Five lanes of a dough cutter each need a sprung plate that keeps the piece rolling while blades split the log. That makes 500 a year.

A lane is 22.8 mm wide between steel blades. Heights are from the belt. Two M5 screws, 90 mm apart along the lane, hang from cross bars whose undersides are at 55.5 mm. At rest the screws end at 29.5 mm. They hold the plate and rise with it. Each is locked by a thin nut on top of the plate, with a spring 11 mm in diameter round it. The bars are 20 mm wide along the lane, and pockets in their undersides, 11.5 mm in diameter and 9 mm deep, take nut and spring as the plate rises.

Logs 30 to 44 mm thick arrive on the belt. The thinnest must still be pressed, and the thickest must pass. Upstream, another plate begins 52 mm before the first screw. Drag on one plate is 100 N at most. Dough must not stick, and the plate must not wear the blades; it is washed daily.

The plate rubs along steel blades and wet dough, so I choose acetal: it is slippery, takes up little water and does not wear steel. The outline is milled from 20 mm sheet, and the sheet's thickness becomes the plate's width. That leaves 1.4 mm on each side of the lane.

The body is 10 mm thick. With the screws 7 mm deep in it, its underside rests 26.5 mm above the belt, so a 30 mm log is pressed. It can rise 19 mm before it meets the bars, to 45.5 mm, and a 44 mm log passes.

The upstream end turns up by 22 mm over 30 mm. Its toe stands 48.5 mm above the belt, higher than the thickest log, which lifts the plate as it rolls in. The toe reaches 42 mm past the first screw, 10 mm short of the neighbouring plate.

The two holes are blind: drilled flat to 8.5 mm from the top and tapped M5, 7 mm deep, over a floor of 1.5 mm. Tapped right through, they would leave a threaded pit 3 mm deep below each screw, where dough packs in and the daily wash does not reach.

CAD program (CadQuery, mm):

```python
"""Lane plate. z = 0 is its underside, 26.5 mm above the belt at rest; x grows upstream, and the first screw is at x = -1540."""

import cadquery as cq

CUTTER_X = (-1630, -1540)
LANE_T = 10

a, b = CUTTER_X[0] - 20, CUTTER_X[1] + 42  # its turned-up toe rides onto the log

result = (
    cq.Workplane("XZ")
    .polyline([(a, 0), (b - 30, 0), (b, 22), (b, 27), (b - 6, 27), (b - 28, LANE_T), (a, LANE_T)])
    .close()
    .extrude(10, both=True)
    .copyWorkplane(cq.Workplane("XY", origin=(0, 0, LANE_T)))
    .pushPoints([(x, 0) for x in CUTTER_X])
    .cboreHole(4.2, 5, 7, 8.5)  # blind: M5 thread 7 deep, in a flat core hole 8.5 deep
)
```
